We need a cover for the fan at the back of a gearmotor. The fan draws air in from behind, and the cover must lead it forward along the motor's cooling fins. Fingers must not reach the fan. The halls are hosed down and reach 40 °C.

Sizes are in mm, measured along the motor's axis from the frame's rear end face, positive to the rear:

- Fan: 120 across, from 22 to 52, turning either way at up to 1,500 rpm.
- Rear shield: four lugs, 15 wide and 90 degrees apart, from 0 to 10, turned to a radius of 69.1. Each has a radial M4 thread at 4.
- Screw heads on the lugs reach a radius of 66.3, as far back as 15.
- Fins: radius 67.5, ending at -6.5.

Stay within 80 of the axis and 110 behind the face. Plan for 6,000 a year.

The cover has to guide air, keep fingers out and clear a turning fan. At 6,000 a year, a one-piece shell drawn from 0.76 mm DC01 sheet suits it. The 5 mm outside radii help the sheet to draw without tearing, and powder coating protects the steel from hosing.

The rim is 138.5 mm inside, so it slides over the lugs, which measure 138.2 mm across. Four 4.5 mm holes take the radial screws. The rim reaches 4.5 mm past the fins' rear ends, so the air leaves along them. Behind the lugs the shell steps in to 136.5 mm outside, then tapers to a flat end, staying about 5 mm clear of the blades.

That end has 52 square openings of 8 mm with 2.5 mm webs, about 33 cm² in all. A 12 mm test finger can't pass, and the fan runs 15 mm inside. The openings lie in the flat and are pierced after drawing, which keeps their shape.

The part in FreeCAD (millimetres):

```python
"""Cowl, along z from its rim to the rear; the frame's rear end face is at z = 11."""

import math
import FreeCAD as App
import Part
from FreeCAD import Vector

CLEAR = {3: 3.4, 4: 4.5, 5: 5.5, 6: 6.6, 8: 9}
COWL_T = 0.76
COWL_RIM_D = 140
COWL_D = 136.5
COWL_END_D = 104
COWL_STEP, COWL_STEP_W, COWL_SHOULDER, COWL_LENGTH, COWL_SCREW_Z, COWL_ROUND = 22, 4, 62, 79, 15, 5
GRILLE_HOLE, GRILLE_PITCH, GRILLE_R = 8, 10.5, 42
SIDES = [Vector(0, 1, 0), Vector(-1, 0, 0), Vector(0, -1, 0), Vector(1, 0, 0)]  # radially outward, 90 degrees apart, as the lugs are
GRILLE_STEPS = [(i - 3.5) * GRILLE_PITCH for i in range(8)]
GRILLE = [(x, y) for x in GRILLE_STEPS for y in GRILLE_STEPS if math.hypot(x, y) < GRILLE_R]


def rounded_face(corners):
    """Face bounded by (point, corner radius) corners; radius 0 keeps a corner sharp."""
    edges = []
    ends = []
    arcs = []
    for i, (point, radius) in enumerate(corners):
        if radius == 0:
            ends.append((point, point))
            arcs.append(None)
            continue
        u = (corners[i - 1][0] - point).normalize()
        v = (corners[(i + 1) % len(corners)][0] - point).normalize()
        half = u.getAngle(v) / 2
        start = point + u * (radius / math.tan(half))
        end = point + v * (radius / math.tan(half))
        middle = point + (u + v).normalize() * (radius / math.sin(half) - radius)
        ends.append((start, end))
        arcs.append(Part.Arc(start, middle, end).toShape())
    for i, arc in enumerate(arcs):
        edges.append(Part.LineSegment(ends[i - 1][1], ends[i][0]).toShape())
        if arc is not None:
            edges.append(arc)
    return Part.Face(Part.Wire(edges))


def turned(outline):
    """All that lies between an outline and the axis.

    The outline has (diameter, z) or (diameter, z, corner radius) points.
    """
    points = [(0, outline[0][1]), *outline, (0, outline[-1][1])]
    section = rounded_face([(Vector(p[0] / 2, 0, p[1]), p[2] if len(p) == 3 else 0) for p in points])
    return section.revolve(Vector(0, 0, 0), Vector(0, 0, 1), 360)


def cowl_outline(inset):
    """Outline of the cowl's skin, inset from the outside."""
    kink, cone = inset / 6, inset * math.tan(math.radians(22.5))
    return [(COWL_RIM_D - 2 * inset, 0), (COWL_RIM_D - 2 * inset, COWL_STEP - kink, COWL_ROUND - inset),
            (COWL_D - 2 * inset, COWL_STEP + COWL_STEP_W - kink, COWL_ROUND + inset),
            (COWL_D - 2 * inset, COWL_SHOULDER - cone, COWL_ROUND - inset),
            (COWL_END_D - 2 * cone, COWL_LENGTH - inset, COWL_ROUND - inset)]


cowl = turned(cowl_outline(0)).cut(turned(cowl_outline(COWL_T)))

h = GRILLE_HOLE / 2
square = rounded_face([(Vector(x, y, COWL_LENGTH - 2 * COWL_T), 1) for x, y in [(-h, -h), (h, -h), (h, h), (-h, h)]])
grille_hole = square.extrude(Vector(0, 0, 3 * COWL_T))
cowl = cowl.cut([grille_hole.translated(Vector(x, y, 0)) for x, y in GRILLE])

for side in SIDES[:2]:
    start = Vector(0, 0, COWL_SCREW_Z) - side * COWL_RIM_D
    cowl = cowl.cut(Part.makeCylinder(CLEAR[4] / 2, 2 * COWL_RIM_D, start, side))

result = cowl
Part.show(result)
```
